Inside the detector stand's column a 39 kg counterweight runs up and down by 1450 mm. It needs a guide on each side, 300 pieces a year.

Datum: middle of the column's front. The column's side walls have their inner faces at y = +-112, and between foot plate and top plate there are 1979 mm. The counterweight has a slot along each edge, 20 mm wide and centred at x = 145; the bottom of the slot is at y = +-91.5.

The 10 mm top plate, which carries the hoist, is screwed down onto the guides with M8 x 20 screws at x = 145, y = +-102. The weight hangs on two ropes, so the guide only keeps it from swinging. Column and foot are welded steel.

The guide sees hardly any load but has to be straight over nearly two metres. Bright-drawn flat bar comes straight and to size, so it is only sawn to 1979 mm and tapped at one end. S235 lets it be welded to the column's side.

The section follows from the slot. 18 mm in a 20 mm slot leaves 1 mm on each side. From the wall to the bottom of the slot there are 20.5 mm, so a depth of 20 mm leaves 0.5 mm. The weight can't swing far, and small weld distortion doesn't jam it.

At full length the bar also stands under the top plate and takes its screw. The M8 thread is 16 mm deep, the screw enters by 10 mm, and 5 mm of steel remains at its thinnest side.

The model, in CadQuery:

```python
"""Weight guide. The origin is the middle of its lower end, which stands on the foot plate at x = 145, y = +-102 from the column's datum; z runs up."""

import cadquery as cq

COLUMN_TOP = 1985
STAND_FOOT_T = 6
PITCH = {3: 0.5, 4: 0.7, 5: 0.8, 6: 1, 8: 1.25, 10: 1.5, 12: 1.75}


def tapped(body, d, depth):
    """Blind threads; the core hole runs two pitches further."""
    return (
        body.faces(">Z").workplane(origin=(0, 0, 0)).hole(d, depth)
        .faces(">Z").workplane(origin=(0, 0, 0)).hole(d - PITCH[d], depth + 2 * PITCH[d])
    )


COLUMN_L = COLUMN_TOP - STAND_FOOT_T
WEIGHT_GUIDE = (18, 20)

guide = cq.Workplane("XY").box(*WEIGHT_GUIDE, COLUMN_L, centered=(True, True, False))
guide = tapped(guide, 8, 16)

result = guide
```
